A gas tube and a cable cross the belt drive inside a robot's elbow. Each needs a fixed way past the belt, which would otherwise saw through it.

- Lines: one of 8 mm, one of 5 mm. The same piece should suit both.
- They pass a metal plate, from x = 46 to 56, through reamed holes of 12 mm.
- They leave through a cover whose grommets end at x = 9.5.
- The belt runs from x = 28.5 to 37.5, at 11 m/s. Its back passes 9.5 mm from the hole's centre.
- The piece goes in from the cover's side, and must stay put without screws.
- No load but the lines' own push. Dry and enclosed, with belt dust.
- Two in each robot, so 1,200 a year.

A plain bush pressed into the plate does the job. I turn it from acetal rod: it is smooth on the lines, springs enough to hold a press fit, and at 1,200 a year needs no mould.

The bore is 9 mm, which passes the 8 mm tube and leaves the cable loose. Outside, the sleeve is 14 mm, so its wall is 2.5 mm and the belt's back stays 2.5 mm away. It reaches from the plate to x = 10.5, 1 mm short of the grommet, and so covers the belt's whole width.

In the plate the diameter is 12.08 mm, for 0.08 mm of press. The step up to 14 mm stops against the plate and sets the depth. The tip is reduced to start the fit, and the bore is flared there, so that the line isn't cut where it bends away.

The model, in OpenSCAD:

```openscad
// Hose sleeve. Its axis is z, which stands for the elbow's x: the plate lies at z = 46 to 56, the cover below.

$fn = 96;

barrel_rear = 56;
plate_x = 46;  // the plate's face on the cover's side
hose_hole = 12;
press = 0.08;
hose_way = 9;  // two sleeves take the gas tube and the cable past the belt
hose_end = 10.5;
hose_sleeve_profile = [
    [hose_way / 2, hose_end],
    [hose_hole / 2 + 1, hose_end],
    [hose_hole / 2 + 1, plate_x],
    [(hose_hole + press) / 2, plate_x],
    [(hose_hole + press) / 2, barrel_rear - 1],
    [hose_hole / 2 - 0.4, barrel_rear],
    [hose_way / 2 + 0.6, barrel_rear],
    [hose_way / 2, barrel_rear - 1]
];

rotate_extrude()
    polygon(hose_sleeve_profile);
```
